Over the fan of a small motor goes a cowl that keeps fingers out and turns the air forward along the frame's fins. Take z = 0 at the frame's rear end, positive to the rear. Four pads of the motor's end shield reach 68.7 mm from the axis and have radial M4 threads at z = 4.5, 6 degrees off the vertical and horizontal. Bolt heads beside them reach 67.3 mm from the axis up to z = 14. The fan is 112 mm across and turns between z = 30 and z = 54, drawing its air from behind. The fins end just before z = 0 and reach 66.5 mm from the axis. The motor stands in washed-down halls where it may be knocked. 10,000 cowls are needed a year.

A thin closed cup that has to take knocks suits drawn steel, and 10,000 a year carries the press tools. I use 0.76 mm DC01, painted.

The cup is 139 mm across where it slides over the shield's pads and past the bolt heads. Behind the heads it narrows to 133.4 mm, then tapers to the end at z = 66, which leaves 11 mm between fan and grille. The corners have 8 mm radii so that the sheet draws without tearing. The front edge reaches z = -6, past the ends of the fins, so the air leaves along them.

The grille has 60 holes of 7.5 mm, too small for a finger, with at least 2 mm of steel between them. Together they open about 2,650 mm². They are pierced after drawing, as are the four screw holes; pierced earlier, they would stretch.

CAD program (CadQuery, mm):

```python
"""Fan cowl. Here the frame's rear end, the brief's z = 0, lies at z = 144; positive is to the rear as well."""

import math

import cadquery as cq

CLEAR = {3: 3.4, 4: 4.5, 5: 5.5, 6: 6.6, 8: 9}
COWL_FROM, COWL_TO, COWL_R, COWL_SHEET, COWL_SCREW, COWL_TURN = 138, 210, 69.5, 0.76, 148.5, 6  # the cowl's screws are turned to clear the shield bolts
COWL_OUTLINE = [(COWL_R, 158), (66.7, 166), (66.7, 193), (54, COWL_TO)]
GRILLE_HOLE = 7.5
GRILLE = [
    (9.5 * n * math.cos(math.radians(60 * k / n)), 9.5 * n * math.sin(math.radians(60 * k / n)))
    for n in range(1, 5)
    for k in range(6 * n)
]

section = (
    cq.Sketch()
    .polygon([(COWL_R, 0), *COWL_OUTLINE, *[(-r, z) for r, z in COWL_OUTLINE[::-1]], (-COWL_R, 0), (COWL_R, 0)])
    .vertices()
    .fillet(8)
    .reset()
    .wires()
    .offset(-COWL_SHEET, mode="s")
    .reset()
    .push([(50, COWL_FROM + 50)])
    .rect(100, 100, mode="i")
    .reset()
)

cowl = cq.Workplane("XZ").placeSketch(section).revolve(360, (0, 0, 0), (0, 1, 0))

screw_hole = cq.Workplane("YZ", origin=(COWL_R, 0, COWL_SCREW)).circle(CLEAR[4] / 2).extrude(-3)
for a in range(0, 360, 90):
    cowl = cowl.cut(screw_hole.rotate((0, 0, 0), (0, 0, 1), a - COWL_TURN))

grille = cq.Workplane("XY", origin=(0, 0, COWL_TO)).pushPoints(GRILLE).circle(GRILLE_HOLE / 2).extrude(-2)

result = cowl.cut(grille)
```
